We need a shelf for the electronics in a drone's rear fuselage. Stations y run aft, x from the centreline. The shelf's underside is at one level throughout, 432 mm above the ground (z = 432). It starts at a 6 mm plywood wall (y = 591.6 to 597.6) and ends by y = 900. The polycarbonate tub's inside is about 130 mm either side of centre at the wall and 100 at y = 880; the surface comes as a file.

Side plates, 6 mm thick, stand on it at x = ±114, with a peg 40 mm long at y = 680. A 4 mm frame below has a 40 mm peg at y = 762. Two keel plates, 4 mm thick, are glued under the shelf at x = ±38, from the wall to that frame.

M3 fixings (x, y): autopilot 0, 614 and 714; radio -68, 615 and 695; satellite receiver 68, 669 and 731; control receiver 68, 615 and 649; circuit board ±46, 741 and 789. An aerial lead of 3 mm, with its connector, passes down at -68, 715. An antenna, 56 mm across, is glued on at 0, 838. All told 0.4 kg, at 3 g. Damp air; 60 a year.

The load is only 12 N at 3 g. What matters more is that the shelf ties tub, wall, side plates and frame together, and locates them. Birch plywood of 4 mm does that, bonds well to all of them and is light. It is laser-cut and then varnished because of the damp, with its holes and its free rear edge, but not where it is glued: the edges along tub and wall, the tenons, the slots, and the strips and spots where side plates, frame, keel plates, antenna and nuts sit. These are masked, since glue on varnish holds no better than the varnish does, and a coat would fill the 0.1 mm gap; the glue seals them.

The outline follows the tub's inside with 0.1 mm for glue and stops at y = 880. At the front, two tenons 40 mm wide at x = ±45 enter the wall. Slots of 40.2 mm take the pegs of the side plates and of the frame below, so the assembly lines itself up before the glue sets.

Thin plywood gives a wood screw little to hold, so the units are bolted through: twelve holes of 3.4 mm for M3, eight for the units and four for the circuit board. Their nuts, underneath, are set in epoxy, since no spanner reaches them once the fuselage is closed. The aerial's hole is 10 mm so that the connector passes. The antenna needs no hole; it sits on the plain area behind the board.

The model, in FreeCAD:

```python
"""Avionics tray."""

import math

import FreeCAD as App
import Part
from FreeCAD import Vector

BODY_WALL = 1.5
FRAME = 4
END_RIB = 6
BOND = 0.1
LIP = 2.0  # upright rim of a skin, above its parting
DRAFT, SKIRT = 2.0, 4.0  # of the forming tools
CLEAR = {3: 3.4, 4: 4.5, 5: 5.5, 6: 6.6, 8: 8.4}  # for metric screws
WING_Z = 516  # chord plane
NOSE_Y, TAIL_Y = -862, 945
FUSELAGE = [(NOSE_Y, 0, 394, 394), (-840, 42, 409, 377), (-800, 73, 427, 359), (-735, 101, 456, 337), (-620, 128, 495, 303), (-490, 143, 525, 274), (-340, 149, 549, 258), (-200, 150, 563, 256),
            (-30, 150, 574, 256), (160, 150, 581, 256), (370, 147, 576, 256), (590, 136, 557, 258), (750, 124, 536, 268), (860, 114, 515, 297), (920, 86, 496, 370), (TAIL_Y, 0, 473, 473)]
NOSE_DROOP, TAIL_DROOP, FRONT_KINK, REAR_KINK = 8.2, 6.8, -12, 586  # the chine falls from the wing toward both ends; the deck is parted at each kink
HULL_FULL = 6.5
HULL_BELLY = 0.055
BAY_FRONT, TUB_EDGE = -22, 7  # payload bay
BAY_REAR = 590
SIDE_X = 114
SIDE_PLATE = 6
TRAY_Z = 432
REAR_FRAME_Y = 762
TRAY_END = 880
TENON = 40
BOARD_HOLES = (92, 48)
BOARD_AT = (0, 765)
UNITS = {"autopilot": (46, 90, 28), "radio": (44, 70, 18), "satellite receiver": (40, 52, 14), "control receiver": (40, 24, 12)}  # width, length without the ears, height
FAR = 1200


def corners(x_pitch, y_pitch):
    return [(x * x_pitch / 2, y * y_pitch / 2) for y in (-1, 1) for x in (1, -1)]


def sin(degrees):
    return math.sin(math.radians(degrees))


def cos(degrees):
    return math.cos(math.radians(degrees))


def tan(degrees):
    return math.tan(math.radians(degrees))


def mix(a, b, share):
    return a + (b - a) * share


def ease(share):
    share = min(max(share, 0), 1)
    return share * share * (3 - 2 * share)


def steps(a, b, count):
    return [mix(a, b, k / count) for k in range(count + 1)]


def row_at(rows, at, key=lambda v: v):
    """The row at a station, on curves that pass through the given rows and never overshoot them."""
    places = [key(row[0]) for row in rows]
    k = min(max(sum(place <= key(at) for place in places) - 1, 0), len(rows) - 2)
    length = places[k + 1] - places[k]
    t = (key(at) - places[k]) / length

    def slope(j, i):
        rates = [(rows[m + 1][i] - rows[m][i]) / (places[m + 1] - places[m]) for m in (j - 1, j) if 0 <= m < len(rows) - 1]
        return 2 * rates[0] * rates[-1] / (rates[0] + rates[-1]) if rates[0] * rates[-1] > 0 else 0

    return [mix(rows[k][i], rows[k + 1][i], t * t * (3 - 2 * t)) + length * t * (1 - t) * ((1 - t) * slope(k, i) - t * slope(k + 1, i)) for i in range(1, len(rows[0]))]


def bow(angle, full):
    """A point of the unit superellipse: full is 2 for a circle and 4 for a rounded square."""
    radius = (abs(cos(angle)) ** full + abs(sin(angle)) ** full) ** (-1 / full)
    return radius * cos(angle), radius * sin(angle)


def arch(y, half, rim, crown, full, belly=0.0, count=20):
    """Half a section across y, from rim to rim over its crown. The sides have draft, and curve in further by belly times the height."""
    height = min(abs(crown - rim), 4 * half)
    return [Vector(u * (half - height * v * (tan(DRAFT) + belly * v)), y, mix(rim, crown, v)) for u, v in (bow(a, full) for a in steps(0, 180, count))]


def pacing(rows):
    """Mean run along rows of points, so that the sections of a loft share their knots."""
    runs = []
    for row in rows:
        run = [0.0]
        for a, b in zip(row, row[1:]):
            run.append(run[-1] + (b - a).Length)
        runs.append(run)
    return [sum(column) / len(rows) for column in zip(*runs)]


def inset(grid, depth):
    """The points of a hanging skin, moved inward along its normals."""

    def rate(line, k):
        if 0 < k < len(line) - 1:
            before, after = line[k] - line[k - 1], line[k + 1] - line[k]
            return before * (after.Length / before.Length) + after * (before.Length / after.Length)
        way = 1 if k == 0 else -1
        return ((line[k + way] - line[k]).normalize() * 1.5 - (line[k + 2 * way] - line[k + way]).normalize() * 0.5) * way

    columns = list(zip(*grid))
    normals = [[rate(row, j).cross(rate(columns[j], i)).normalize() for j in range(len(row))] for i, row in enumerate(grid)]
    inward = math.copysign(1, normals[len(grid) // 2][len(grid[0]) // 2].z)
    out = []
    for i, (row, ways) in enumerate(zip(grid, normals)):
        moved = [p + n * (inward * depth) for p, n in zip(row, ways)]
        for end in (0, -1):  # the rim is upright, so its inside lies a whole wall further in
            along = rate(columns[end], i)
            across = Vector(-along.y, along.x, 0).normalize()
            across = across * math.copysign(1, across.dot(row[len(row) // 2] - row[end]))
            short = depth - (moved[end] - row[end]).dot(across)
            for j in range(len(row) // 2):
                k = j if end == 0 else -1 - j
                moved[k] = moved[k] + across * (short * 0.6 ** j)
        out.append(moved)
    return out


def plug(grid, level, depth):
    """The solid under a hanging skin, smaller by depth all round. It reaches a little past the parting, whose height is level, a function of y."""
    sections, pace = [], pacing(grid)
    for k, (drawn, row) in enumerate(zip(grid, inset(grid, depth))):
        across = (drawn[0] - drawn[-1]).normalize()
        down = ((drawn[0] + drawn[-1]) * 0.5 - drawn[len(drawn) // 2]).normalize()
        if k in (0, len(grid) - 1):  # the ends stay flat
            normal = across.cross(down).normalize()
            station = sum(p.dot(normal) for p in row) / len(row)
            row = [p + normal * (station - p.dot(normal)) for p in row]
        feet = [row[-1] - across * (tan(DRAFT) * SKIRT), row[0] + across * (tan(DRAFT) * SKIRT)]
        feet = [p + down * ((level(p.y) + SKIRT + depth - p.z) / down.z) for p in feet]
        curve = Part.BSplineCurve()
        curve.interpolate(Points=row, Parameters=pace)
        sections.append(Part.Wire([curve.toShape(), Part.makeLine(row[-1], feet[0]), Part.makeLine(feet[0], feet[1]), Part.makeLine(feet[1], row[0])]))
    return Part.makeLoft(sections, True, False, False, 8)


def patch(x0, x1, y0, y1):
    """A block between four sides, as thick as the tray."""
    return Part.makeBox(x1 - x0, y1 - y0, FRAME, Vector(x0, y0, -FRAME / 2))


def chine(y):
    """Height of the fuselage's widest line."""
    return WING_Z + min(y - FRONT_KINK, 0) * tan(NOSE_DROOP) - max(y - REAR_KINK, 0) * tan(TAIL_DROOP)


def fuselage_angle(y):
    return math.degrees(math.acos(1 - 2 * (y - NOSE_Y) / (TAIL_Y - NOSE_Y)))


def fuselage_y(angle):
    return mix(NOSE_Y, TAIL_Y, (1 - cos(angle)) / 2)


def fuselage_row(y):
    return row_at(FUSELAGE, y, fuselage_angle)


def hull_section(y, shrink=0.0):
    """Toward both ends the sections are raked square to the chine, so that the tubs leave their tools."""
    half, _, bottom = fuselage_row(y)
    rake = tan(NOSE_DROOP + DRAFT) * ease((BAY_FRONT - 60 - y) / 420) - tan(TAIL_DROOP + DRAFT) * ease((y - BAY_REAR - 15) / 220)
    bottom = mix(bottom, fuselage_row(y + rake * (chine(y) - bottom))[2], ease(half / 110 - 0.3))
    points = arch(y, half - shrink, chine(y) - LIP, bottom + shrink - LIP * ease(1 - half / 60), mix(2.2, HULL_FULL, (half / 150) ** 3), HULL_BELLY, 28)
    return [p + Vector(0, rake * (chine(y) - p.z), 0) for p in points]


def tub_end(y, way):
    """Sections that round off a tub toward its flat end wall at y."""
    return [hull_section(y - way * TUB_EDGE * (sin(80) - sin(a)), TUB_EDGE * (1 - cos(a))) for a in (0, 20, 40, 60, 80)]


def rear_hull_grid():
    first = BAY_REAR + TUB_EDGE
    stations = [*(first + d for d in (7, 18, 36, 64)), *map(fuselage_y, [*steps(fuselage_angle(first + 105), 168, 7), 172, 175.5, 178])]
    return [*tub_end(BAY_REAR, -1)[::-1], *map(hull_section, stations)]


GLUED = BODY_WALL + BOND  # depth of what is bonded under a skin
REAR_WALL_Y = BAY_REAR + GLUED + END_RIB / 2
TENON_X = 45
TRAY_TENON_Y = 680
BOARD_POINTS = [(BOARD_AT[0] + x, BOARD_AT[1] + y) for x, y in corners(*BOARD_HOLES)]
AERIAL_WAY_AT = (-68, 715)
TRAY_UNITS = [("autopilot", 0, 664), ("radio", -68, 655), ("satellite receiver", 68, 700), ("control receiver", 68, 632)]


def ear_holes(units, d):
    return [(d, x, y + side * (UNITS[kind][1] / 2 + 5)) for kind, x, y in units for side in (1, -1)]


def hull_plan(grid, z, y0, y1):
    """The hull's inside at height z, between two stations, laid on the XY plane."""
    sheet = Part.makePlane(2 * FAR, y1 - y0 - 2 * BOND, Vector(-FAR, y0 + BOND, z))
    section = plug(grid, chine, GLUED).common(sheet)
    return max(section.Faces, key=lambda face: face.Area).translated(Vector(0, 0, -z))


def tenons(y0, y1):
    """A pair of tenons between y0 and y1."""
    return [patch(side * TENON_X - TENON / 2, side * TENON_X + TENON / 2, y0, y1) for side in (1, -1)]


def side_mortises(ys):
    return [patch(side * SIDE_X - SIDE_PLATE / 2 - BOND, side * SIDE_X + SIDE_PLATE / 2 + BOND, y - TENON / 2 - BOND, y + TENON / 2 + BOND) for y in ys for side in (1, -1)]


holes = [*ear_holes(TRAY_UNITS, CLEAR[3]), *((CLEAR[3], *at) for at in BOARD_POINTS), (10, *AERIAL_WAY_AT)]
cuts = [*side_mortises([TRAY_TENON_Y]),
        patch(-TENON / 2 - BOND, TENON / 2 + BOND, REAR_FRAME_Y - FRAME / 2 - BOND, REAR_FRAME_Y + FRAME / 2 + BOND)]
cuts += [Part.makeCylinder(d / 2, FRAME, Vector(x, y, -FRAME / 2)) for d, x, y in holes]

plan = hull_plan(rear_hull_grid(), TRAY_Z, REAR_WALL_Y + END_RIB / 2, TRAY_END)
tray = plan.translated(Vector(0, 0, -FRAME / 2)).extrude(Vector(0, 0, FRAME))
tray = tray.multiFuse(tenons(REAR_WALL_Y - END_RIB / 2 + 1, REAR_WALL_Y + END_RIB))

result = tray.cut(cuts).removeSplitter()
Part.show(result)
```
